We need a facing for a steel equipment panel, 122 x 30.5 mm with 1 mm corner chamfers. It must show the ten positions, 36° apart, of a rotary switch whose own scale is hidden, and give a revision label a smooth ground.

Measure x from the panel's centreline and z from its lower edge. The panel curves back below z 2.4. Its openings are: 13 mm at x −35.3, z 16.7 for a threaded connector; a 22.6 x 11 window centred on x −5.7, z 14.5; 4.5 mm at x 16.3, z 14.5 for the switch; 3.5 mm at x 30.9 and 38, z 14.5 for lamps; and 3.5 mm at x ±56, z 15.25 for M3 screws with 5.6 mm heads, tightened to 0.25 N m.

The connector's threaded barrel stands 11 mm proud of the panel, with a 0.6 mm lead chamfer, and 9 mm of full thread must stay free. People wipe the front with alcohol. Yearly need: 600.

Printed marks could wear off under alcohol, so the scale is cut into the material. That calls for 0.5 mm adhesive PET film: ticks 0.3 mm deep leave 0.2 mm under them, and 9.9 mm of full connector thread stays free. One laser setup engraves the ticks and cuts the outline.

The ten ticks run from 2.8 to 3.6 mm radius, just outside the switch opening, with the first at the top. Every opening but the two for the screws is 0.3 mm a side larger than the panel's, so a slightly misplaced film doesn't cover an edge. The outline is 121 x 27.3 mm: 0.5 mm in from the sides and top, and starting 0.3 mm above the curve, so that the film stays off the curve.

At the screws, the same 0.3 mm would give 4.1 mm openings, and the heads would press on a ring of film: 417 N on 11.4 mm² is 37 MPa. The film may relax there and let the screws work loose. The two screw openings are therefore 7 mm, so that the heads seat on the steel: with the screw 0.25 mm and the film 0.3 mm off centre, a head needs 5.6 + 2 x 0.55 = 6.7 mm. That leaves 1 mm of film between each opening and the side edge.

The part in OpenSCAD (millimetres):

```openscad
// Overlay. x = 0 is the panel's centreline and y = 0 its front face.
// The panel's lower edge, the brief's z = 0, lies here at z = 4.8 (SHELF_Z).

$fn = 96;

STANDOFF_H = 6;
STANDOFF_STUD = 6;
SHEET = 1.2;
BEND_R = 1.2;
PLATE_W = 122;
PLATE_H = 30.5;
SHELF_Z = STANDOFF_STUD - SHEET;
PLATE_MID = SHELF_Z + PLATE_H / 2;
FIX_PITCH = 112;  // two M3 screws hold the faceplate on the cabinet
FIX_D = 3.5;
FIX_CLEAR = 7;  // the film's openings round the screws' 5.6 heads, which seat on the steel
PLUG_HOLE = 13;
RATE_HOLE = 4.5;
LAMP_HOLE = 3.5;
WINDOW_W = 22.6;
WINDOW_H = 11;
FILM = 0.5;  // thick enough to engrave
OVERLAY_INSET = 0.5;  // it lies on the flat above the bend, back from the edges and openings
OVERLAY_R = 1;
OVERLAY_PLAY = 0.3;
OVERLAY_LOW = SHELF_Z + SHEET + BEND_R + OVERLAY_PLAY;
OVERLAY_HIGH = SHELF_Z + PLATE_H - OVERLAY_INSET;
OVERLAY_W = PLATE_W - 2 * OVERLAY_INSET;
OVERLAY_H = OVERLAY_HIGH - OVERLAY_LOW;
STEPS = 10;
TICK_FROM = 2.8;
TICK_TO = 3.6;
TICK_W = 0.15;
TICK_DEPTH = 0.3;
BOARD_T = 1.6;
BOARD_Z = STANDOFF_STUD + STANDOFF_H;
DECK = BOARD_Z + BOARD_T;  // upper face of the circuit board behind the panel, which carries the connector, switches and lamps
PLUG_AT = [-35.3, 13.2];
PLUG_AXIS = 7.9;
SWITCH_X = [-11.4, 0, 16.3];
DIAL_AXIS = 5.7;
DIAL_Z = DECK + DIAL_AXIS;
WINDOW_X = (SWITCH_X[0] + SWITCH_X[1]) / 2;
LAMP_X = [30.9, 38];
PLATE_HOLES = [
    [PLUG_AT[0], DECK + PLUG_AXIS, PLUG_HOLE],
    [SWITCH_X[2], DIAL_Z, RATE_HOLE],
    for (x = LAMP_X) [x, DIAL_Z, LAMP_HOLE],
    for (s = [-1, 1]) [s * FIX_PITCH / 2, PLATE_MID, FIX_D]
];
eps = 0.01;

// Stands a drawing up to be seen from the front, at depth y; it extrudes toward the viewer.
module front(y) {
    translate([0, y, 0]) rotate([90, 0, 0]) children();
}

module openings(play = 0) {
    for (h = PLATE_HOLES)
        translate([h[0], h[1]]) circle(h[2] / 2 + play);
    translate([WINDOW_X, DIAL_Z])
        square([WINDOW_W + 2 * play, WINDOW_H + 2 * play], center = true);
}

module overlay() {
    difference() {
        front(0) linear_extrude(FILM) difference() {
            translate([0, OVERLAY_LOW + OVERLAY_H / 2])
                offset(r = OVERLAY_R)
                    square([OVERLAY_W - 2 * OVERLAY_R, OVERLAY_H - 2 * OVERLAY_R], center = true);
            openings(OVERLAY_PLAY);
            for (s = [-1, 1])  // room for the screws' heads
                translate([s * FIX_PITCH / 2, PLATE_MID]) circle(FIX_CLEAR / 2);
        }
        // the rotary switch's ten ticks
        front(TICK_DEPTH - FILM) linear_extrude(TICK_DEPTH + eps)
            translate([SWITCH_X[2], DIAL_Z])
                for (i = [0 : STEPS - 1])
                    rotate(90 + i * 360 / STEPS)
                        translate([TICK_FROM, -TICK_W / 2])
                            square([TICK_TO - TICK_FROM, TICK_W]);
    }
}

overlay();
```
